A motion platform's leg has a hard-chromed rod, 89 mm in diameter, that slides through the head of its tube at up to 2.2 m/s and twists by up to 37°. Design the bearing that guides it there.

The head has a 95 mm bore, 78 mm long, from a ledge of 91 mm inside diameter up to a rod wiper. Taking the ledge as datum, a grease groove runs round that bore from 5 to 11 mm, fed by nipples at 0°, 90° and 270°.

The load is sideways: the leg's own weight and inertia as it swings, in both directions. A second guide further down shares it. The rod should have about 0.15 mm of play once everything is fitted. Dust is kept off by the wiper, and grease is pumped in at service. We need 30 a year.

Hard chrome on greased phosphor bronze is a safe pair for fast sliding with some twist, and at 30 a year the bush is simply turned from bronze tube.

It is pressed in: the outside is 95.08 mm for a 95 mm bore, so it needs no other fixing. Pressing closes the bore by about 0.05 mm, so I turn it to 89.2 mm to end near the 0.15 mm asked. Bore and outside are cut in one chucking, which keeps the thin wall, 2.9 mm, even all round.

At 75 mm long it uses nearly the whole seat, to spread the side load, and stops 3 mm short of the wiper.

Grease comes through three 3 mm holes, 8 mm from the lower end, in line with the nipples and the head's groove. They open into a groove inside the bush, 91 mm across and 6 wide, which carries the grease right round the rod. Chamfers at both ends lead bush and rod in.

The part in FreeCAD (millimetres):

```python
"""Guide bush."""

from math import hypot
import FreeCAD as App
import Part
from FreeCAD import Vector

PRESS = 0.04  # on each side of the bush: 0.08 on its diameter
BREAK = 1  # lead-in chamfers
UPPER_SWITCH = 1821
UPPER_PORTS = 1856
TRIP = 24
ROD_D = 89
HEAD_Z = 1805
HEAD_ROOM_L = UPPER_SWITCH + TRIP - HEAD_Z
BUSH_D, BUSH_L, BUSH_PLAY, BUSH_Z = 95, 75, 0.2, HEAD_ROOM_L + 3  # pressing it in takes 0.05 of the play
HEAD_NIPPLES = (0, 90, 270)
GREASE_WAY = [UPPER_PORTS - HEAD_Z + half for half in (-3, 3)]
BUSH_GROOVE, BUSH_HOLE = 91, 3


def corners_cut(points):
    """A turned outline (diameter, z), with a chamfer at each point that has a third number."""
    out = []
    for k, (d, z, *cut) in enumerate(points):
        for near in (points[k - 1], points[(k + 1) % len(points)]) if cut else ():
            dr, dz = (near[0] - d) / 2, near[1] - z
            out.append((d + 2 * dr * cut[0] / hypot(dr, dz), z + dz * cut[0] / hypot(dr, dz)))
        out += [] if cut else [(d, z)]
    return out


def section(points):
    """Half the section of a turned piece, to revolve about Z."""
    outline = [Vector(d / 2, 0, z) for d, z in corners_cut(points)]
    return Part.Face(Part.makePolygon(outline + outline[:1]))


BUSH_BORE, BUSH_WAY = ROD_D + BUSH_PLAY, [z - BUSH_Z for z in GREASE_WAY]
BUSH_TURNED = [(BUSH_BORE, 0, BREAK), (BUSH_D + 2 * PRESS, 0, BREAK), (BUSH_D + 2 * PRESS, BUSH_L, 0.5), (BUSH_BORE, BUSH_L, BREAK),
               (BUSH_BORE, BUSH_WAY[1]), (BUSH_GROOVE, BUSH_WAY[1]), (BUSH_GROOVE, BUSH_WAY[0]), (BUSH_BORE, BUSH_WAY[0])]

bush = section(BUSH_TURNED).revolve(Vector(0, 0, 0), Vector(0, 0, 1), 360)
hole = Part.makeCylinder(BUSH_HOLE / 2, 20, Vector(BUSH_D / 2 - 10, 0, sum(BUSH_WAY) / 2), Vector(1, 0, 0))
result = bush.cut([hole.rotated(Vector(0, 0, 0), Vector(0, 0, 1), angle) for angle in HEAD_NIPPLES])

Part.show(result)
```
